- Covers the opening in the middle of a three-jaw gripper's front face, keeping chips out of the greased wedge below.
- Datum: centre of the body's front face. Jaws lie at 0, 120 and 240°.
- Body: M3 threads at radius 11, at 60, 180 and 300°; 6.5 mm pockets at radius 19.5, same angles, which must stay open. The face ends at radius 29 there.
- Wedge: comes to 0.5 mm below the face.
- Jaws: tops 0.27 mm below the face, noses at radius 4 closed and 12 open. Each top is notched down to the wedge for 2.6 mm behind the nose.
- Fingers: 11 mm wide, gripping faces closing to radius 15. Up to 3 mm above the body's face they are stepped back, and close only to radius 17.3.
- Comes off for every greasing, with a hand screwdriver.
- Dry chips and oil mist. 600 a year, with no press tools.

A flat plate does the job, and with no press tool to pay for it is laser cut from 1.5 mm stainless sheet, which stands the mist without a coating.

Across each jaw the edge runs 15.6 mm from the centre. With the jaws open their notches end at 14.6 mm, so the edge covers them by 1 mm. An edge at 12.6 mm would stay 2.4 mm short of a closed finger's gripping face, but would leave a 2 mm gap at each open notch, where chips could reach the wedge. At 15.6 mm the edge stays 1.7 mm short of the closed fingers where they are stepped back. As the gripping faces close 0.6 mm over it, the cover lifts off with the jaws open.

Between the jaws three arms, 13.5 mm wide, reach out to radius 27, which is 2 mm inside the body's edge. They carry the 6.5 mm holes over the pockets. The M3 screws sit in 6.3 mm countersinks, so they don't stand up under a workpiece. Corners are rounded to 0.8 mm.

The part in build123d (millimetres):

```python
"""Centre cover."""

from build123d import *

SECTOR_ANGLES = (60, 180, 300)
CROSS_HEAD = {3: (6.3, 3.2)}  # ISO 7046: head, cross recess
BODY_D = 80
BODY_R = BODY_D / 2
SPRING_POCKET_D = 6.5
SPRING_POCKET_R = 19.5
PLATE_T, PLATE_R, PLATE_ARM_W = 1.5, 27, 13.5
PLATE_WAIST, PLATE_CORNER = 15.6, 0.8  # the waist covers the open jaws' notches, and passes under the closed gripping faces
PLATE_SCREW = 3
PLATE_SCREW_R = 11
PLATE_HOLE_D = 4.4
OUTWARD = (Align.MIN, Align.CENTER)


def plate_outline():
    """Three round-ended arms between the jaws, joined by straight edges across the guides."""
    with BuildSketch() as outline:
        with PolarLocations(0, 3, SECTOR_ANGLES[0]):
            Rectangle(BODY_R, PLATE_ARM_W, align=OUTWARD)
        RegularPolygon(PLATE_WAIST, 3, major_radius=False, rotation=SECTOR_ANGLES[0])
        Circle(PLATE_R, mode=Mode.INTERSECT)
        fillet(outline.vertices(), PLATE_CORNER)
    return outline.sketch


with BuildPart() as plate:
    extrude(plate_outline(), PLATE_T)
    with Locations((0, 0, PLATE_T)):
        with PolarLocations(PLATE_SCREW_R, 3, SECTOR_ANGLES[0]):
            CounterSinkHole(PLATE_HOLE_D / 2, CROSS_HEAD[PLATE_SCREW][0] / 2, counter_sink_angle=90)
        with PolarLocations(SPRING_POCKET_R, 3, SECTOR_ANGLES[0]):
            Hole(SPRING_POCKET_D / 2)

result = plate.part
```
